- Fixed pivot for the free-turning jaw of a small gripper.
- Datum: underside of the 3 mm plate from which it hangs; the plate has a 3.3 mm hole on the pivot's axis.
- The jaw's hub is 11.3 mm long, with a bore of 6.0 mm at the top that widens to 6.2 mm at the bottom. The hub's lower face sits 13.0 mm below the datum.
- The hub needs about 0.2 mm of freedom at each end.
- A washer, 9 mm across with a 3.2 mm hole, keeps the jaw from dropping. It must come off so that the jaw can be replaced.
- Side load up to 8 N, about 11.5 mm below the datum; 45 degrees of slow swing.
- Dry, no regular oiling.
- One per car: 5,000 a year.

A plastic hub that swings dry wants a smooth, round metal journal. Free-cutting brass turns quickly, and journal, collar and thread come from one chucking.

The journal is 5.8 mm in diameter, 0.2 mm under the bore's narrow end. It is 11.7 mm long, so the 11.3 mm hub has 0.4 mm of end play. With the collar the post is 13.2 mm long.

The collar, 10 mm across and 1.5 mm thick, does two jobs. It is the hub's upper stop, and it seats broadly on the plate, so that side load does not fall on the screw alone.

An M3 thread runs right through. One screw holds the post from above, and another holds the washer from below.

Bending is 8 N x 11.5 mm = 92 N·mm on 18 mm³, or 5 MPa. A small chamfer at the lower end helps the jaw on; the one at the top only breaks the collar's edge.

The model, in CadQuery:

```python
"""Jaw post, collar up: its lower end is on z = 0, and the plate's underside, the brief's datum, at z = 13.2."""

import cadquery as cq

TYRE_R = 32.5
LEAD_IN = 0.3
BOX_H = 22.4
SHEET = 3
UNDER = TYRE_R + BOX_H / 2
DECK = UNDER + SHEET
JAW_Z = DECK - 13
POST_D = 10
POST_COLLAR = 1.5
POST_JOURNAL = 5.8
POST_PLAY = 0.4

POST_L = DECK - JAW_Z + POST_PLAY / 2

post = (
    cq.Workplane("XY")
    .circle(POST_JOURNAL / 2)
    .extrude(POST_L - POST_COLLAR)
    .faces(">Z")
    .workplane()
    .circle(POST_D / 2)
    .extrude(POST_COLLAR)
    .faces("<Z or >Z")
    .edges()
    .chamfer(LEAD_IN)
    .faces(">Z")
    .workplane()
    .hole(3)  # M3 through
)

result = post
```
